Each side of a robot motorbike's seat ends in a cross-shaped stub that points to the rear. Cover it with a short tail piece that accepts another axle from behind, so that children can build on.

- From the seat's end plane the stub reaches 7.85 mm. It is 4.75 mm across, with arms of 1.83 mm.
- A second axle of the same section enters from the rear, at least 7 mm deep and in line.
- The tail piece may reach 16 mm from the end plane, to keep the 8 mm grid.
- The exhaust passes 7.4 mm from the stub's axis.
- It carries only what a child adds, must not drop off in play, and goes on and off by hand with less than 35 N.
- Yearly need: 200,000.

Both axles have the same section and share one axis, so a single cross hole right through serves them. At 15.8 mm long the piece fills two grid steps and gives each axle about half.

The body is round, 7.3 mm across, which stays well clear of the exhaust. Four narrow flats, 6.9 mm apart, lie between the arms. The wall outside the arm tips, where the grip stretches it, therefore keeps its full 1.3 mm. One pair of arms is gripped by 0.03 mm and the other stands clear, so the tube can spring.

I mould the piece lying in ABS, with a side core from each end. The hole is straight, so each axle is held along its whole depth.

CAD program (build123d, mm):

```python
"""Axle joiner. Z runs along the axles; z = 0 is the middle of the piece, 8 mm behind the seat's end plane."""

from functools import cache
from build123d import *

PITCH = 8
BEAM_T = 7.8
FACE_GAP = (PITCH - BEAM_T) / 2
CROSS_D = 4.85
CROSS_TIGHT_D = 4.72
CROSS_ARM = 1.88
ARM_D = 7.3
ARM_FLATS = 6.9
LEAD_IN = 0.3
CUT, KEEP = Mode.SUBTRACT, Mode.INTERSECT
ON_BASE = (Align.CENTER, Align.CENTER, Align.MIN)


def cross(d, arm, other_d=None):
    """Two bars, d across along X and other_d along Y."""
    with BuildSketch() as sketch:
        for across, angle in ((d, 0), (other_d or d, 90)):
            with BuildSketch():
                Rectangle(2 * across, arm, rotation=angle)
                Circle(across / 2, mode=KEEP)
    return sketch.sketch


@cache
def straight_cross_hole(length=BEAM_T, mouths=(-1, 1), tight=CROSS_TIGHT_D):
    """Kit axle hole along Z, with a lead-in at each mouth."""
    with BuildPart() as part:
        extrude(cross(CROSS_D, CROSS_ARM, tight), amount=length / 2 + FACE_GAP, both=True)
        with Locations(*[Plane((0, 0, way * (length / 2 - LEAD_IN)), z_dir=(0, 0, way)) for way in mouths]):
            Cone(CROSS_ARM * 0.68, CROSS_ARM * 0.68 + LEAD_IN + FACE_GAP, LEAD_IN + FACE_GAP, align=ON_BASE)
    return part.part


def arm_section():
    """Round, with four narrow flats."""
    with BuildSketch() as sketch:
        Circle(ARM_D / 2)
        Rectangle(ARM_FLATS, ARM_FLATS, rotation=45, mode=KEEP)
    return sketch.sketch


length = 2 * PITCH - 2 * FACE_GAP
with BuildPart() as part:
    extrude(arm_section(), amount=length / 2, both=True)
    add(straight_cross_hole(length), mode=CUT)

result = part.part
```
